Links one stage of a mower's planetary wheel drive to the next: it is turned by three planets and drives three more.

- Planets on the input side run on 4 mm steel pins, 10 mm long, at 10.8 mm radius. This part holds the pins, which must stand out by 6.1 mm.
- On the output side it meshes with three 21-tooth planets, module 0.6, 20 degrees, 6 mm wide, also at 10.8 mm radius.
- A fixed-length steel pin of 3 mm on the drive's axis runs right through and keeps it central.
- Stages repeat every 10.5 mm, which is all the length there is.
- The surrounding ring gear's teeth reach in to 16.7 mm radius.
- Torque: 1 N m at peak, greased.
- Yearly need: 240,000.

Carrier and next sun always turn together, so they are one piece. Made separately they would need a joint strong enough for 1 N m inside a 9 mm gear. A plate with a gear on top is easily pressed, so it is sintered steel.

At 10.8 mm centres with 21-tooth planets the sun has 15 teeth. Each carries 1 / (3 x 0.0045) = 74 N, about 74 / (6 x 0.6 x 0.29) = 71 MPa at the root, which the steel bears.

The plate is 29.2 mm across, 2 mm clear of the ring's teeth, and 4 mm thick. With a 6.4 mm sun it makes 10.4 mm, leaving 0.1 mm to the next carrier. Three holes of 3.98 mm hold the pins by a press fit, and countersinks lead them in. The 3.1 mm bore turns freely on the central pin and still leaves 2.2 mm of metal under the teeth.

The part in CadQuery (millimetres):

```python
"""Sun carrier. The carrier of one stage, with the sun of the next."""

import math
import cadquery as cq

MODULE = 0.6
SUN = 15
PLANET = 21
ORBIT = MODULE * (SUN + PLANET) / 2
STAGE_PITCH = 10.5
PLATE_T = 4
CARRIER_R = 14.6
PIN_D = 4
PILOT_D = 3
LEAD_IN = 0.3
PIN_HOLE = PIN_D - 0.02
PILOT_BORE = PILOT_D + 0.1


def tan(degrees):
    return math.tan(math.radians(degrees))


def polar(r, degrees):
    return r * math.cos(math.radians(degrees)), r * math.sin(math.radians(degrees))


def gear(teeth, z0=0.0, tip=1.0, root=1.25, thinner=0.04):
    """Involute teeth of 20 degrees, one of them along x; tip and root in modules."""
    pitch = MODULE * teeth / 2
    base, outer, inner = pitch * math.cos(math.radians(20)), pitch + tip * MODULE, pitch - root * MODULE

    def half_width(r):
        angle = math.acos(min(base / r, 1))
        return math.degrees(math.pi / (2 * teeth) - thinner / (2 * pitch) + tan(20) - math.radians(20) - math.tan(angle) + angle)

    start, step = max(base, inner), 360 / teeth
    profile = cq.Workplane("XY", origin=(0, 0, z0)).moveTo(*polar(inner, -half_width(start)))
    for k in range(teeth):
        a = k * step
        up, down = ([polar(r, a + hand * half_width(r)) for r in (start, (start + outer) / 2, outer)] for hand in (-1, 1))
        if start > inner:
            profile = profile.lineTo(*up[0])
        profile = profile.threePointArc(up[1], up[2]).lineTo(*down[2]).threePointArc(down[1], down[0])
        if start > inner:
            profile = profile.lineTo(*polar(inner, a + half_width(start)))
        if k < teeth - 1:
            profile = profile.lineTo(*polar(inner, a + step - half_width(start)))
    return profile.close()


# The pins go in through these countersinks, and are pressed to height against an anvil.
plate = (
    cq.Workplane("XY")
    .circle(CARRIER_R)
    .polarArray(ORBIT, 0, 360, 3)
    .circle(PIN_HOLE / 2)
    .extrude(PLATE_T)
    .faces("<Z")
    .edges(cq.selectors.RadiusNthSelector(0))
    .chamfer(LEAD_IN)
)

carrier = (
    plate.union(gear(SUN, PLATE_T).extrude(STAGE_PITCH - PLATE_T - 0.1))
    .faces(">Z")
    .workplane(origin=(0, 0, 0))
    .hole(PILOT_BORE)
)

result = carrier
```
